- Purpose: carry 100 A from a supply lug to the bimetal of a breaker's lower pole, and hold that bimetal so that it can be adjusted.
- Datum: axis of the lug's M6 screw, and the lug's seat plane.
- The lug has a 17 x 17 mm base and sits on the strap's front; its screw comes from behind.
- The bimetal is 11 mm wide. It joins a face that looks left, 21 mm left of the datum, from 21 to 27 mm forward, centred 10 mm down.
- An M3 calibration screw pushes left on the opposite side, 25 mm forward. The strap must yield to it and hold the setting.
- The case supports the strap's left side up to 8 mm forward, and leaves 12.5 mm of width in the pole.
- No more than 3.5 A/mm²; closed indoor case.
- Yearly number: 100,000.

Two jobs meet here: a conductor for 100 A and a bendable bracket. Copper strip of 12 x 2.5 mm serves both. It carries 100 / 30 = 3.3 A/mm², and soft copper takes a set when the calibration screw bends it.

From the lug the strap runs inward, then turns forward and ends 27 mm in front of the lug's seat. The bimetal is brazed within the last 6 mm and hangs back from there, so the depth of the pole is free for its length. The screw bears 17 mm beyond the edge of the case's support, and that free length is what bends.

The lug lies 10 mm above the pole's centre. The flat part makes up this offset with slanted edges, which keep it at least 12 mm wide. Its 16.5 x 17 mm pad with a 6.4 mm hole supports almost all of the lug's base.

One progressive die pierces, blanks and bends it, at an inside radius of 2.5 mm. Tin plating follows the brazing.

The part in OpenSCAD (millimetres):

```openscad
// Right line strap. x points right, y forward and z down;
// the brief's datum is at [LUG_X, LUG_Y, 0].

$fn = 96;

STRAP = 2.5;
STUD_HOLE = 6.4;
LUG_WIDE = 17;
POLE = 10;
LUG_X = 49.5;
LUG_Y = 23;
PAD_X = 57.5;
STRAP_BAND = 12;
RISER_X = 28.5;
RISER_END = 50;

near = POLE - STRAP_BAND / 2;
far = POLE + STRAP_BAND / 2;
half = LUG_WIDE / 2;
root = RISER_X + 2 * STRAP;
plan = [
    [root, near], [38, near], [LUG_X - half, -half, 1], [PAD_X, -half, 1],
    [PAD_X, half, 1], [50.5, half, 1], [43, far, 1], [root, far]
];

function xy(p) = [p[0], p[1]];
function unit(v) = v / norm(v);

// The arc of radius r that rounds corner p between its neighbours a and b.
function arc(a, p, b, r) =
    let (
        u = unit(a - p),
        v = unit(b - p),
        h = acos(u * v) / 2,
        centre = p + unit(u + v) * r / sin(h),
        start = p + u * r / tan(h) - centre,
        from = atan2(start[1], start[0]),
        sweep = 180 - 2 * h,
        way = cross(p - a, b - p) > 0 ? 1 : -1,
        n = ceil($fn * sweep / 360)
    )
    [for (i = [0:n]) let (t = from + way * sweep * i / n) centre + r * [cos(t), sin(t)]];

// A polygon; a third number rounds that corner.
module outline(points) {
    n = len(points);
    polygon([
        for (i = [0:n - 1])
            let (p = points[i])
            each len(p) > 2
                ? arc(xy(points[(i + n - 1) % n]), xy(p), xy(points[(i + 1) % n]), p[2])
                : [p]
    ]);
}

// The section of the bent sheet, from the flat part up the riser.
module band() {
    outline([
        [RISER_X, RISER_END],
        [RISER_X, LUG_Y - STRAP, 2 * STRAP],
        [root + STRAP / 2, LUG_Y - STRAP],
        [root + STRAP / 2, LUG_Y],
        [RISER_X + STRAP, LUG_Y, STRAP],
        [RISER_X + STRAP, RISER_END]
    ]);
}

// Copper 2.5 x 12 along the path in its pole, and a flat part to the plan in x and z.
module bent_strap() {
    translate([0, LUG_Y, 0])
        rotate([90, 0, 0])
            linear_extrude(height = STRAP)
                difference() {
                    outline(plan);
                    translate([LUG_X, 0]) circle(d = STUD_HOLE);
                }
    translate([0, 0, near])
        linear_extrude(height = STRAP_BAND)
            band();
}

bent_strap();
```
